The pump of a pool robot lifts 10 m³/h of filtered water straight up through a short duct, against 0.03 bar. We want its impeller, 40,000 a year, in chlorinated water.

Heights are from the end of the motor's shaft, which points up. The shaft is 6 mm across, with a flat 2.5 mm from its axis over the last 14 mm and an M3 hole, 9 mm deep, in its end. That end is chamfered over 1.5 mm. It turns anticlockwise, seen from above, at 2,800 rpm, with 0.12 N m rated and 0.2 N m at most.

The duct's bore narrows from 54.3 mm at height -14 to 53.5 mm at 26, where a grille begins. The seal's housing ends at -22.5. A dealer must be able to take the impeller off from above. The maker would like a mould without slides.

10 m³/h through the ring between hub and duct is 1.3 m/s. Blades with a pitch of 45 mm would advance 2.1 m/s at 2,800 rpm, which leaves about 40 % for slip. The pressure at that flow has to be tested.

There are three blades, each sweeping 104°. Three times that is less than a full turn, so no blade lies over another, and two mould halves can meet on the blades' own screw surface without slides. At 52.4 mm across, the impeller has 0.8 to 0.9 mm to the duct.

It is moulded in glass-filled PP, which keeps its size in water. The hub's bore has a flat, parallel to the axis and 2.51 mm from it all the way, so that it lies together with the shaft's. 0.2 N m there is about 180 N over 1.7 × 11.5 mm below the shaft's chamfer, 9 MPa on average. Only the round of the bore has draft, 0.6°. With that draft the flat would stand 0.15 mm off the shaft's at its lower end, so only its upper part would bear; on 3 mm of length that would be 35 MPa, and the impeller could work loose. An M3 screw, sunk in the hub's top, draws a 2.5 mm web against the shaft's end and comes out from above.

CAD program (FreeCAD, mm):

```python
"""Impeller. z points up from the hub's lower end; the end of the motor's shaft lies at z = 13."""

import math
import FreeCAD as App
import Part
from FreeCAD import Vector

DRAFT, FINE_DRAFT, SHUT_OFF = 1, 0.6, 3.5  # the last for edges at which the mould's halves shut on each other
SKIN = 2.5
PUMP_SHAFT = 6
PUMP_FLAT = 2.5
DUCT_D = 54
IMPELLER_SEAT = 13
BLADES = 3


def tan(degrees):
    return math.tan(math.radians(degrees))


def polar(r, degrees):
    return r * math.cos(math.radians(degrees)), r * math.sin(math.radians(degrees))


def post(d, root, tip, draft=DRAFT):
    """A round post along z, d across at its tip and wider toward its root."""
    h = abs(tip - root)
    return Part.makeCone(d / 2 + h * tan(draft), d / 2, h, Vector(0, 0, root), Vector(0, 0, tip - root))


def across(outline, y0, y1):
    """A side outline, given as (x, z) corners, drawn out from y0 to y1."""
    points = [Vector(x, y0, z) for x, z in outline]
    return Part.Face(Part.makePolygon(points + points[:1])).extrude(Vector(0, y1 - y0, 0))


def flatted(d, flat, root, tip, draft):
    """A round post with a flat. Only the round has draft: the flat is parallel to the axis, so that it bears on the shaft's all the way."""
    return post(d, root, tip, draft).cut(across([(flat, root), (d, root), (d, tip), (flat, tip)], -d, d))


BLADE_SWEEP, BLADE_RISE, BLADE_T = 104, 13, 2


def blade(r0, r1, low, high):
    """A stretch of the blades' screw surface, between two heights over it: left-handed, 45 mm a turn, so that it lifts as it turns anticlockwise."""
    sections = []
    for k in range(7):
        a = BLADE_SWEEP * k / 6
        z = 1.5 + BLADE_RISE * a / BLADE_SWEEP
        points = [Vector(*polar(r, -a), z + h) for r, h in ((r0, low), (r1, low), (r1, high), (r0, high))]
        sections.append(Part.makePolygon(points + points[:1]))
    return Part.makeLoft(sections, True, False, False, 8)


def under_blade(r0, r1):
    """All that lies under a blade's middle surface. Its end leans, for there the mould's halves shut on each other."""
    top = 1.5 + BLADE_RISE + BLADE_T / 2
    lean = across([(1, top - 1), (0, top), (-20 * tan(SHUT_OFF), top - 20), (1, top - 20)], -r1, -r0)
    lean.rotate(Vector(0, 0, 0), Vector(0, 0, 1), 90 - BLADE_SWEEP)
    return blade(r0, r1, -20, BLADE_T / 2).fuse(lean).removeSplitter()


def around(shape):
    """One copy of a shape for each blade."""
    return [shape.rotated(Vector(0, 0, 0), Vector(0, 0, 1), 360 * k / BLADES) for k in range(BLADES)]


p = post(13.4, 0, 18)
p = p.fuse(around(blade(6, DUCT_D / 2 - 0.8, 0, BLADE_T))).removeSplitter()
p = p.fuse(around(post(14.2, 18, 0).common(under_blade(5, 9)))).removeSplitter()  # under a blade the hub's draft is turned round
p = p.cut(flatted(PUMP_SHAFT + 0.02, PUMP_FLAT + 0.01, 0, IMPELLER_SEAT, FINE_DRAFT))
p = p.cut(Part.makeCylinder(3.3 / 2, 18))
p = p.cut(post(8, 18, IMPELLER_SEAT + SKIN))

result = p.removeSplitter()
Part.show(result)
```
